Two cable bundles loop round the robot's turret on their way to the arm, and this bracket holds them where the loops begin. It stands on the turret's flat iron table, on two M8 threads 26 mm apart. Take the point midway between them as datum. The table is flat for 25 mm outboard and 80 mm inboard of the threads.

Both bundles run level and parallel to the line of the threads, 4.5 mm inboard of it, at heights of 63 and 136 mm. Each is held at 1 mm to one side of the datum by a bought loop clamp, 53 mm across. The clamp's flat seat is 26.5 mm inboard of the bundle's centre, and its M5 screw 33.5 mm above that centre. Allow 100 N on each bundle in any direction. Weld spatter and water reach it. Yearly need: 400.

Both clamp seats fall in one upright plane, 31 mm inboard of the threads, so a single L of sheet does the job. I laser-cut it from 6 mm S355, bend it once on a 14 mm inner radius and powder coat it.

The foot runs outboard under the bundles. With both pulled outward, the moment at the table is 100 × (136 + 63) = 19,900 N·mm. The weakest section is the foot through its two 9 mm holes: (54 − 18) × 6² / 6 = 216 mm³, so 92 MPa, about a quarter of yield.

The 6 mm sheet also takes the M5 clamp threads directly, at 96.5 and 169.5 mm height, so no nuts are needed behind. The upright ends at 182 mm, 12.5 mm above the top thread. The lower clamp hangs 22 mm over the M8 heads, so the bracket is bolted down before the clamps go on.

CAD program (FreeCAD, mm):

```python
"""Loop bracket.

The origin is on the robot's swivel axis at floor level, with z up. The datum midway between
the two M8 threads is at (94, -205, 270); outboard, the near side, is -Y.
"""

import math

import FreeCAD as App
import Part
from FreeCAD import Vector

CLEARANCE = {3: 3.4, 4: 4.5, 5: 5.5, 6: 6.6, 8: 9, 10: 11, 12: 14, 16: 17.5, 20: 22}

CLIP_REACH = 10
SLEEVE_D = 47
BRACKET = 6
BRACKET_BEND = 14
TABLE_TOP = 270
LOOP_FACE, LOOP_FROM, LOOP_TO, LOOP_TOP = -174, 68, 122, 452
LOOP_SCREWS = [(x, -205) for x in (81, 107)]  # M8, (x, y)
LOOP_CLIPS = [(95, z + SLEEVE_D / 2 + CLIP_REACH) for z in (406, 333)]  # M5 threads, (x, z)


def fold_x(end, back, bottom, top, thick, x0, x1, radius):
    """Bent sheet with its section (y, z), from x0 to x1."""
    outer = radius + thick
    cy, cz = back - outer, bottom + outer  # the middle of the bend

    def at(y, z):
        return Vector(x0, y, z)

    def bend(r):
        k = r * math.sqrt(0.5)
        return Part.Arc(at(cy, cz - r), at(cy + k, cz - k), at(cy + r, cz)).toShape()

    section = Part.Wire([
        Part.makeLine(at(end, bottom), at(cy, bottom)),
        bend(outer),
        Part.makeLine(at(back, cz), at(back, top)),
        Part.makeLine(at(back, top), at(back - thick, top)),
        Part.makeLine(at(back - thick, top), at(back - thick, cz)),
        bend(radius),
        Part.makeLine(at(cy, bottom + thick), at(end, bottom + thick)),
        Part.makeLine(at(end, bottom + thick), at(end, bottom)),
    ])
    return Part.Face(section).extrude(Vector(x1 - x0, 0, 0))


y = LOOP_FACE + BRACKET / 2
bracket = fold_x(y - 48, LOOP_FACE + BRACKET, TABLE_TOP, LOOP_TOP, BRACKET, LOOP_FROM, LOOP_TO, BRACKET_BEND)

holes = [
    Part.makeCylinder(CLEARANCE[8] / 2, BRACKET + 1, Vector(px, py, TABLE_TOP - 0.5), Vector(0, 0, 1))
    for px, py in LOOP_SCREWS
]
holes += [
    Part.makeCylinder(5 / 2, BRACKET + 1, Vector(px, LOOP_FACE - 0.5, pz), Vector(0, 1, 0))
    for px, pz in LOOP_CLIPS
]

result = bracket.cut(holes)
Part.show(result)
```
